- Main part of a hand tool for a vehicle wafer lock. It fits the keyway, guides two strips and passes on torque.
- Datum: blade tip, centreline, blade's mid-plane; x runs rearwards.
- Keyway: for a key of 7 × 3 mm nominal section, 34 mm deep, alike turned over. Lugs enter 0.8 mm from both faces, up to 2.5 mm off centre.
- Strips: two, 0.6 mm thick, stacked. Pivot lobes, 6.36 mm wide and 2.1 mm long, travel from x = 39.5 to 65.6. Noses reach 36.9 mm ahead, 2.6 mm off centre. The swing must stop at 5°, where the shank stands 2.9 mm off centre.
- Scale plate: its 1.5 mm tongue closes the back, 6.39 mm wide from x = 35.7 to 52.2, then 9.49 mm to shoulders at 70.3.
- Turning bar: 2 mm pins at x = 68.5, 0.5 mm behind mid-plane, in ends cut 18.4 mm apart, which spring out to grip the body at 19 mm.
- Loads: 0.3 N m; 10 N square to the face at x = 146.
- Wet use; 2,000 a year.

The lugs and noses need 2.6 mm each side, so the groove is 5.4 mm wide and leaves 0.8 mm rails. The 10 N load puts 10 × 113 / (2 × 0.8 × 3² / 6) = 471 MPa in them. Half-hard 301 stainless yields at 760 MPa and needs no hardening.

The blank is laser-cut from 4 mm sheet, and the blade's back is milled down to 3 mm. All pockets are open, with 0.8 mm corners, so small end mills reach them. The pivot slot is 6.4 mm wide and 1.3 mm high, for 0.04 mm of side play and 0.1 mm of height. Its ends stop the lobes 0.2 mm past their travel. A 5.8 mm throat behind it stops the swing at 5° with the lobes foremost, then flares. Further back the 5° stop is missed: the strips reach up to 5.8° against the throat, and 6.1° and 6.2° at the two rearmost positions, where the noses meet the groove instead. The strips must change, not the body: the shank's edge that meets the throat must run straight from the lobe, 2.8 mm off centre there, and close in rearwards at 5° to the centreline. Swung 5°, it then lies along the throat at every position.

The outside widens in steps: 8 mm leaves 0.8 mm walls beside the slot, 11.5 mm leaves 1 mm beside the seat, and 19 mm takes the pins in reamed 2.05 mm holes. The tip's mouth flares to 6.2 mm on both faces to lead the lugs in.

CAD program (FreeCAD, mm):

```python
"""Body. z = 0 is its back, 2.5 mm behind the blade's mid-plane."""

import FreeCAD as App
import Part
from FreeCAD import Vector
from math import radians, sin

BLADE_W, BLADE_T = 7, 3  # nominal section of an HU101 key
BODY_T = 4  # behind the blade, with which its face is flush
BLADE_END, NECK_END, SLEEVE_END, BLOCK_END = 34, 50, 64, 70.3
NECK_W, SLEEVE_W, BLOCK_W = 8, 11.5, 19
TIP_R = 0.5
GROOVE_W, GROOVE_END = 5.4, 35.3  # clears the noses, which reach 2.6 off centre, and the lugs
LEAD_W, LEAD_DEPTH = 6.2, 0.8  # the lugs' way in, over the bridge and over both noses
BRIDGE = 1.6  # ties the two rails together at the tip
CORNER_R = 0.8  # inside corners of all pockets
SLOT_W, SLOT_H = 6.4, 1.3  # the lobes run in it, midway in the blade's thickness
THROAT_W, THROAT_END, MOUTH_W = 5.8, 67.2, 11.4  # behind the slot
SEAT_W, SEAT_START, SEAT_STEP = 9.5, 35.5, 52  # seat of the plate's tongue
HINGE_X, HINGE_D, HINGE_DEPTH = 68.5, 2.05, 3  # reamed for the pins
RUN_OUT = 3  # open pockets are drawn this far past the body
POSITIONS, PITCH = 10, 2.9
PIVOT_X, OVERRUN = 39.5, 0.2  # the lobe at the deepest wafer, and its spare travel
STROKE = (POSITIONS - 1) * PITCH
LOBE_D, CROWN = SLOT_W - 0.04, 6  # round for so many degrees each way; its corners, too steep to wedge, stop the slide
MIDDLE_Z = BODY_T - BLADE_T / 2
FLOOR_Z, ROOF_Z = MIDDLE_Z - SLOT_H / 2, MIDDLE_Z + SLOT_H / 2


def symmetric(half, height, z=0):
    """A prism from the corners (x, y) of its +y half, in order along x."""
    corners = [(x, -y) for x, y in half] + half[::-1]
    outline = Part.makePolygon([Vector(x, y, z) for x, y in corners + corners[:1]])
    return Part.Face(outline).extrude(Vector(0, 0, height))


def upright_edges(solid, x_max):
    """The edges along z that lie before x_max."""
    return [
        e for e in solid.Edges
        if abs(e.tangentAt(e.FirstParameter).z) > 0.99 and e.CenterOfMass.x < x_max
    ]


def pocket(start, end, width, height):
    """A box along x, with the corners at its start rounded."""
    box = Part.makeBox(end - start, width, height, Vector(start, -width / 2, 0))
    return box.makeFillet(CORNER_R, upright_edges(box, start + CORNER_R))


def body_outline():
    steps = [(BLADE_END, BLADE_W, NECK_W), (NECK_END, NECK_W, SLEEVE_W), (SLEEVE_END, SLEEVE_W, BLOCK_W)]
    half = [(0, BLADE_W / 2), *[(x, w / 2) for x, *widths in steps for w in widths], (BLOCK_END, BLOCK_W / 2)]
    prism = symmetric(half, BODY_T)
    return prism.makeFillet(TIP_R, upright_edges(prism, TIP_R))


def groove():
    """Right through the blade: the track for the wafers' lugs on both faces, with the noses between them."""
    end = GROOVE_END - GROOVE_W / 2
    round_end = Part.makeCylinder(GROOVE_W / 2, BODY_T, Vector(end, 0, 0))
    return pocket(BRIDGE, end, GROOVE_W, BODY_T).fuse(round_end).removeSplitter()


def lead_in(z):
    """The groove's mouth, flared to both sides."""
    half = [(-RUN_OUT, LEAD_W / 2), (0, LEAD_W / 2), (BRIDGE, GROOVE_W / 2), (BRIDGE + RUN_OUT, GROOVE_W / 2)]
    return symmetric(half, LEAD_DEPTH, z)


def channel():
    """The lifters' room: groove, pivot slot, throat and mouth."""
    lobe_l = (LOBE_D - 2 * CORNER_R) * sin(radians(CROWN)) + 2 * CORNER_R
    throat = symmetric(
        [(PIVOT_X, THROAT_W / 2), (THROAT_END, THROAT_W / 2), (BLOCK_END, MOUTH_W / 2), (BLOCK_END + RUN_OUT, MOUTH_W / 2)],
        ROOF_Z,
    )
    slot_l = STROKE + 2 * OVERRUN + lobe_l
    slot = Part.makeBox(slot_l, SLOT_W, ROOF_Z, Vector(PIVOT_X + STROKE / 2 - slot_l / 2, -SLOT_W / 2, 0))
    slot = slot.makeFillet(CORNER_R, upright_edges(slot, BLOCK_END))
    return pocket(BRIDGE, PIVOT_X, GROOVE_W, ROOF_Z).fuse(throat).fuse(slot).removeSplitter()


def seat():
    end = BLOCK_END + RUN_OUT
    return pocket(SEAT_START, end, SLOT_W, FLOOR_Z).fuse(pocket(SEAT_STEP, end, SEAT_W, FLOOR_Z)).removeSplitter()


body = (
    body_outline()
    .cut(symmetric([(0, BLADE_W / 2), (BLADE_END, BLADE_W / 2)], BODY_T - BLADE_T))
    .cut(groove())
)
for z in (BODY_T - BLADE_T, BODY_T - LEAD_DEPTH):  # alike on both faces, as the key is
    body = body.cut(lead_in(z))
body = body.cut(channel()).cut(seat())
for side in (1, -1):
    body = body.cut(
        Part.makeCylinder(
            HINGE_D / 2, HINGE_DEPTH, Vector(HINGE_X, side * BLOCK_W / 2, BODY_T / 2), Vector(0, -side, 0)
        )
    )

result = body.removeSplitter()
Part.show(result)
```
